This is the last gear of a robot's wheel drive, and it must also carry the wheel. Heights z run outward along its axis from the motor's mounting face. An acetal pinion drives it: 12 teeth, module 0.6, 20°, shift +0.3, 18 mm away, from z = 9 to 14.2, for a ratio of 4:1. The case offers a blind bearing whose bore narrows from 7.25 mm at z = 9.3 to 6.96 mm at its floor, z = -4.5, and a bronze bush, 8 mm inside, from z = 14.3 to 22.3. The wheel hub has a hexagonal socket, 6.1 mm across flats at z = 23.2 and 5.96 mm at its floor, z = 30. A 2.6 x 8 mm thread-forming screw draws it on, with its head seated at z = 31.6. The wheel presses with up to 9 N at z = 31. Torque is 0.11 N m, 0.3 at peak, at 87 rpm. Floors are often wet. Two a robot, 100,000 a year.

Gear and axle are one nylon moulding, since a separate steel axle would need a joint for 0.3 N m. Nylon also runs well against the acetal pinion.

The wheel has 48 teeth, 4.5 mm wide. At peak they carry 0.3 N m / 14.4 mm = 21 N, about 20 MPa at the root. Above it a journal tapers from 7.79 to 7.6 mm. That looks loose in an 8 mm bush, but damp swells nylon, and it must still turn. In PA6, which can swell by 2.5 %, the teeth would not: their tips would grow by 0.37 mm, and they have only 0.25 mm to the pinion's roots, so they bind past 1.7 %. The part is therefore moulded in PA12, which swells by less than 1 %: the tips then keep 0.1 mm, and the journal 0.13 mm. PA12 yields at about 40 MPa, twice what the teeth see at peak.

A 6 mm hexagon drives the hub. With 9 N acting 7.8 mm beyond its root it sees about 3 MPa, so daily use is harmless; a person standing on the robot is not.

The tail follows the taper of its bearing with 0.25 mm of play. A 4 mm bore from that end keeps the axle from being a thick solid lump, and a 2 mm hole in the hexagon takes the wheel's screw. A recess thins the gear's web to 2 mm.

CAD program (build123d, mm):

```python
"""Output gear, moulded in PA12. Gear and axle in one, with z = 0 on the motor's mounting face: a tail in the case, a journal in the bush, and a hexagon for the wheel."""

import math
from functools import cache
from build123d import *

RIB_DRAFT = 0.6
PILOT = 2
FINE, COARSE, LAST_BRUSH = (0.5, 10, 40), (0.6, 12, 48), (0.5, 10, 64)
SHIFT = 0.3
BACKLASH = {FINE: 0.06, COARSE: 0.1, LAST_BRUSH: 0.06}  # off each gear's teeth and roots: room for nylon to swell by 1.6 %
OUTPUT_W = 4.5
CASE_FLOOR = -6
STAGE_Z = (3, 6, 9.5)  # where the three gear wheels begin
JOURNAL_D = 8
TAIL_D = 7
HEX_AF = 6
HEX_Z = (23.2, 30)


def tan(degrees):
    return math.tan(math.radians(degrees))


class Prism(BasePartObject):
    """An outline at z0, carried to z1; its sides lean in by the draft on the way."""

    def __init__(self, outline, z0, z1, draft=0, mode=Mode.ADD):
        solids = [Solid.extrude(face.moved(Pos(0, 0, z0)), (0, 0, z1 - z0)) for face in outline.faces()]
        if draft:
            neutral = Plane((0, 0, z0), z_dir=(0, 0, z1 - z0))
            solids = [s.draft([f for f in s.faces() if abs(f.normal_at().Z) < 0.5], neutral, draft) for s in solids]
        super().__init__(Part(solids), mode=mode)


class Post(BasePartObject):
    """A round boss, d across at its tip and wider by the draft toward its root."""

    def __init__(self, d, tip, root, draft=RIB_DRAFT, mode=Mode.ADD):
        high, plane = abs(root - tip), Plane((0, 0, tip), x_dir=(0.6, 0.8, 0), z_dir=(0, 0, root - tip))
        solid = Solid.make_cone(d / 2, d / 2 + high * tan(draft), high, plane) if draft else Solid.make_cylinder(d / 2, high, plane)
        super().__init__(solid, mode=mode)


class Bore(Post):
    """A round hole, d across at its mouth and narrower by the draft toward its floor."""

    def __init__(self, d, mouth, floor, draft=0):
        super().__init__(d, mouth, floor, -draft, Mode.SUBTRACT)


class Pilot(Bore):
    """The drafted hole in which a thread-forming screw cuts its thread."""

    def __init__(self, mouth, floor, d=PILOT):
        super().__init__(d + 0.05, mouth, floor, RIB_DRAFT)


class Turned(BasePartObject):
    """A profile of (r, z) about the z axis; a third number rounds that corner."""

    def __init__(self, *points, mode=Mode.ADD):
        face = rounded_polygon(*points).face().rotate(Axis.X, 90).rotate(Axis.Z, 90)
        super().__init__(Solid.revolve(face, 360, Axis.Z), mode=mode)


def rounded_polygon(*points):
    """An outline through (x, y); a third number rounds that corner."""
    corners = [p[:2] for p in points]
    clockwise = sum(a[0] * b[1] - b[0] * a[1] for a, b in zip(corners, corners[1:] + corners[:1])) < 0
    with BuildSketch() as outline:
        Polygon(*corners[::-1 if clockwise else 1], align=None)
        for x, y, r in (p for p in points if len(p) == 3):
            fillet(outline.vertices().sort_by_distance((x, y, 0))[0], r)
    return outline.sketch


@cache
def teeth(stage, pinion):
    """The involute outline of a stage's pinion, with a tooth on the x axis, or of its wheel, with a gap there."""
    module, count, shift = stage[0], stage[1 if pinion else 2], SHIFT if pinion else -SHIFT
    pitch = module * count / 2
    base, tip, root = pitch * math.cos(math.radians(20)), pitch + module * (1 + shift), pitch - module * (1.25 - shift) - BACKLASH[stage]
    involute = lambda r: math.sqrt(max(r / base, 1) ** 2 - 1) - math.acos(min(base / r, 1))
    half = lambda r: (module * (math.pi / 2 + 2 * shift * tan(20)) - BACKLASH[stage]) / 2 / pitch + involute(pitch) - involute(r)
    foot, step = max(base, root), 2 * math.pi / count
    at = lambda r, k, side: Vector(r, 0).rotate(Axis.Z, math.degrees((k + (not pinion) / 2) * step + side * half(r)))
    edges = []
    for k in range(count):
        for side in (-1, 1):
            edges.append(Edge.make_three_point_arc(*(at(r, k, side) for r in (foot, (foot + tip) / 2, tip))))
            if root < foot:
                edges.append(Edge.make_line(at(root, k, side), at(foot, k, side)))
        edges += [Edge.make_line(at(tip, k, -1), at(tip, k, 1)), Edge.make_line(at(root, k, 1), at(root, k + 1, -1))]
    return Face(Wire(edges))


z, tail, (shoulder, end) = STAGE_Z[2], CASE_FLOOR + 3, HEX_Z
with BuildSketch() as hexagon:
    RegularPolygon(HEX_AF / 2, 6, major_radius=False)
with BuildPart() as gear:
    Prism(teeth(COARSE, False), z, z + OUTPUT_W)
    Turned((5.2, z + 2), (11.6, z + 2), (11.7, z + OUTPUT_W), (5.1, z + OUTPUT_W), mode=Mode.SUBTRACT)
    Turned((0, tail), (TAIL_D / 2 - 0.5, tail), (TAIL_D / 2 - 0.13, tail + 0.4), (TAIL_D / 2, z), (0, z))
    Post(JOURNAL_D - 0.4, shoulder, z + OUTPUT_W)  # 7.79 at its root: it keeps 0.13 mm in the bush when damp has swollen the PA12 by 1 %
    Prism(hexagon.sketch, shoulder, end, RIB_DRAFT)
    Bore(4, tail, shoulder - 3, RIB_DRAFT)
    Pilot(end, shoulder - 1.5)

result = gear.part
```
